- Rear support of a rope sheave at the top of a hoist's post.
- Datum: the middle of the top edge of the post's front face.
- The post's front is open in the middle. Flat lips, their edges rounded to 1.2 mm, stand from 60 to 92 mm either side of centre.
- Two 3/8 in bolts, 76 mm either side and 18 mm down, clamp this part's ends to the lips under a flat plate that spans them.
- The sheave is 81 mm across and 11 mm thick, with its centre 44 mm down. It turns on a bushing 12.7 mm long and 19 mm across, which a 1/2 in bolt clamps between the flat plate and this part.
- Load: half of the sheave's 4.2 kN, straight down.
- Weather and spray.
- One per hoist; 500 hoists a year.

The ends touch the flat plate, yet the middle must stand 12.7 mm behind it to make room for the bushing. That calls for a strap with a joggle on each side.

I laser-cut it from 4.76 mm 5052 and fold four bends of 40 degrees, with 6.35 mm inside radii. The slopes finish about 58 mm from the centre, and their inside bends run out at 61.2 mm, just where the rounding of the lips' edges ends, so the set-back middle drops between the post's lips. Its flat is 79 mm wide. The sheave has 0.85 mm of air on each side, and its rim just passes the start of the bends.

The strap is 76.2 mm high and stands on edge to the load. Between bolts 152 mm apart, 2.1 kN gives 2,100 × 152 / 4 / 4,606 = 17 MPa. Holes of 10.3 and 13.5 mm clear the bolts. The strap is 197 mm long, which leaves 22 mm beyond each outer bolt.

The model, in FreeCAD:

```python
"""Formed strap."""

from math import radians, tan

import FreeCAD as App
import Part
from FreeCAD import Vector

IN = 25.4
SHEET = 4.76
PLATE = 6.35
SHEET_R = 6.35
SMALL_HOLE, LARGE_HOLE = 10.3, 13.5
POST_L = 81 * IN
POST_TOP = PLATE + POST_L
LIP_Y = 76  # bolts through the lips
COVER_BOLT_Z = POST_TOP - 18
BUSHING_L = IN / 2
STRAP_L, STRAP_H = 197, 3 * IN
STRAP_STEP, STRAP_ANGLE = 58, 40  # the joggle behind the top sheave
TOP_SHEAVE_Z = POST_TOP - 44


def strap_holes():
    holes = [
        (-LIP_Y, COVER_BOLT_Z, SMALL_HOLE),
        (LIP_Y, COVER_BOLT_Z, SMALL_HOLE),
        (0, TOP_SHEAVE_Z, LARGE_HOLE),
    ]
    return [
        Part.makeCylinder(d / 2, 2 * BUSHING_L, Vector(-BUSHING_L, y, z - POST_TOP), Vector(1, 0, 0))
        for y, z, d in holes
    ]


def bend_edges(shape, corners):
    """Upright edges at the given corners, on both the +Y and -Y halves."""
    mids = [Vector(x, side * y, -STRAP_H / 2) for x, y in corners for side in (1, -1)]
    return [e for e in shape.Edges if any((e.CenterOfMass - m).Length < 0.01 for m in mids)]


# Sharp-cornered outline of the +Y half, up the front and back down the rear
step_start = STRAP_STEP - BUSHING_L / tan(radians(STRAP_ANGLE))
miter = SHEET / 2 * tan(radians(STRAP_ANGLE / 2))
half = [
    (SHEET - BUSHING_L, step_start - miter),
    (SHEET, STRAP_STEP - miter),
    (SHEET, STRAP_L / 2),
    (0, STRAP_L / 2),
    (0, STRAP_STEP + miter),
    (-BUSHING_L, step_start + miter),
]

outline = half + [(x, -y) for x, y in reversed(half)]
points = [Vector(x, y, -STRAP_H) for x, y in outline + outline[:1]]
strap = Part.Face(Part.makePolygon(points)).extrude(Vector(0, 0, STRAP_H))

# Outside of the bends
strap = strap.makeFillet(SHEET_R + SHEET, bend_edges(strap, (half[1], half[5])))

# Inside of the bends
strap = strap.makeFillet(SHEET_R, bend_edges(strap, (half[0], half[4])))

strap = strap.cut(strap_holes())

result = strap
Part.show(result)
```
